- Head of a satellite latch: guides three sliding dogs and the plunger that holds them out. Heights count from the mounting plate, angles about the latch axis.
- Housing: 49 mm well, floor at height 16, rim at height 38.
- Three M5 screws from below, radius 20, at 0, 120 and 240 degrees, tips at height 28.6. Together they pull down 8.5 kN.
- Dogs at 30, 150 and 270 degrees: 16 wide, heights 41 to 50. Each pushes up with 2.8 kN.
- Plunger: 29.92 diameter, drops 5 mm. Its spring needs a seat at height 56.5.
- Plunger's 8 mm cross axle: height 34.5, reaches radius 23 at 90 degrees and 13 opposite. It must stop the plunger turning and be removable.
- Cap: seat at height 60.5, M3 screws at radius 18 above the dogs, skirt bore 50.8.
- The cup's 3 mm clocking pin comes down at 90 degrees to height 55.5, reaching in to radius 23.3.
- Vacuum, no oil. 120 a year.

Dogs and plunger slide dry inside this piece under kilonewtons, so it is 7075-T6, turned, indexed for its slots and hard anodised.

The lower part is 48.8 mm across and floats 0.1 mm a side in the well. It starts at height 17, 1 mm off the floor, so the screws can draw it down. They get 11.6 mm of thread in holes 15 mm deep.

Each dog slot is 16.2 x 9.15 mm. The three roofs are cut to one zero, because they share the load. Above them 10.5 mm of metal stands up to the cap's seat, or 3.5 mm under the cap's threads.

The 30 mm bore ends in a roof for the spring. A slot 8.1 mm wide lets the axle's long end travel and keys the plunger; a 4 mm hole opposite lets a punch drive the axle out. The clocking groove is 3.2 mm wide and open at the top, so the cup can lift away.

The part in CadQuery (millimetres):

```python
"""Dog cylinder."""

import math
import cadquery as cq

LEAD = 0.4
TAP_DEPTH = {"cap": 7, "draw": 15}  # blind tapped holes
ROOT_R = 0.5  # inside corner at the bore's roof


def polar(r, angle):
    return (r * math.cos(math.radians(angle)), r * math.sin(math.radians(angle)))


NEEDLE_BEARING_BORE = 8  # shaft diameter, inside the needles
CONE_TOP = 38
WELL_Z, WELL_D, CYLINDER_FLOAT = 16, 49, 0.1  # the cylinder floats, so that no side load reaches the dogs
ROD_Z = 9.5
DRAW_R = 20
DRAW_ANGLES = (0, 120, 240)
TOP_Z = 63.5
SKIRT_R = 35
WINDOW_ANGLES = (30, 150, 270)
KEY_R = 23.3
KEY_Z = 55.5
KEY_GROOVE = (3.2, KEY_R - 0.5, KEY_Z - 2)  # width, radius of its floor, height of its end
DOG_ANGLES, DOG_Z, DOG_H, DOG_W, DOG_CHAMFER = WINDOW_ANGLES, 41, 9, 16, 1.7
DOG_TOP = DOG_Z + DOG_H
DOG_SLOT = (DOG_W + 0.2, DOG_H + 0.15, DOG_CHAMFER - 0.1)  # width, height, corner radius
CAP_T = 3
CAP_SCREW_R = 18
CYLINDER_Z, CYLINDER_HEAD_Z, CYLINDER_TOP = WELL_Z + 1, CONE_TOP + 1, TOP_Z - CAP_T
CYLINDER_R, CYLINDER_FLAT_R, BORE_D, ROOF_Z = 25.3, 20.3, 30, 56.5
ROLLER_D = 18
AXLE_D = NEEDLE_BEARING_BORE
AXLE_BACK = 13
AXLE_SLOT_W, AXLE_SLOT_Z, KNOCK_OUT_D = AXLE_D + 0.1, (23.5, 39.5), 4  # the axle's long end keys the plunger in this slot
CAM_R = 16
ROLLER_Z = ROD_Z + CAM_R + ROLLER_D / 2

CYLINDER_PILOT_R = WELL_D / 2 - CYLINDER_FLOAT
CYLINDER_HEAD = [(CYLINDER_FLAT_R, CYLINDER_TOP), (CYLINDER_R, CYLINDER_TOP - CYLINDER_R + CYLINDER_FLAT_R)]
CYLINDER_OUTSIDE = [(CYLINDER_PILOT_R - LEAD, CYLINDER_Z), (CYLINDER_PILOT_R, CYLINDER_Z + LEAD), (CYLINDER_PILOT_R, CYLINDER_HEAD_Z), (CYLINDER_R, CYLINDER_HEAD_Z + 1)]
CYLINDER_BORE = [(BORE_D / 2 + 2 * LEAD, CYLINDER_Z), (BORE_D / 2, CYLINDER_Z + 2 * LEAD), (BORE_D / 2, ROOF_Z)]


def dog_slot():
    return (
        cq.Workplane("XY", origin=(0, 0, DOG_TOP - DOG_SLOT[1]))
        .box(DOG_SLOT[0], SKIRT_R, DOG_SLOT[1], centered=(True, False, False))
        .edges("|Y")
        .fillet(DOG_SLOT[2])
    )


def axle_slot():
    return (
        cq.Workplane("XZ", origin=(0, 0, sum(AXLE_SLOT_Z) / 2))
        .slot2D(AXLE_SLOT_Z[1] - AXLE_SLOT_Z[0], AXLE_SLOT_W, 90)
        .extrude(-SKIRT_R)
    )


def key_groove():
    """Open toward the top."""
    return (
        cq.Workplane("XZ", origin=(0, KEY_GROOVE[1], (KEY_GROOVE[2] + TOP_Z) / 2))
        .slot2D(TOP_Z - KEY_GROOVE[2], KEY_GROOVE[0], 90)
        .extrude(-CYLINDER_R)
    )


cylinder = (
    cq.Workplane("XZ")
    .polyline([(0, CYLINDER_TOP), *CYLINDER_HEAD, *CYLINDER_OUTSIDE[::-1], *CYLINDER_BORE, (0, ROOF_Z)])
    .close()
    .revolve(360, (0, 0, 0), (0, 1, 0))
    .edges(cq.selectors.NearestToPointSelector((0, 0, ROOF_Z)))
    .fillet(ROOT_R)
)
for angle in DOG_ANGLES:
    cylinder = cylinder.cut(dog_slot().rotate((0, 0, 0), (0, 0, 1), angle - 90))
cylinder = cylinder.cut(axle_slot()).cut(key_groove())

knock_out = (
    cq.Workplane("XZ", origin=(0, -CYLINDER_R, ROLLER_Z))
    .circle(KNOCK_OUT_D / 2)
    .extrude(-(CYLINDER_R - AXLE_BACK))
)
cap_holes = (
    cq.Workplane("XY", origin=(0, 0, CYLINDER_TOP))
    .pushPoints([polar(CAP_SCREW_R, a) for a in WINDOW_ANGLES])
    .circle(3 / 2)  # M3
    .extrude(-TAP_DEPTH["cap"])
)
draw_holes = (
    cq.Workplane("XY", origin=(0, 0, CYLINDER_Z))
    .pushPoints([polar(DRAW_R, a) for a in DRAW_ANGLES])
    .circle(5 / 2)  # M5
    .extrude(TAP_DEPTH["draw"])
)

result = cylinder.cut(knock_out).cut(cap_holes).cut(draw_holes)
```
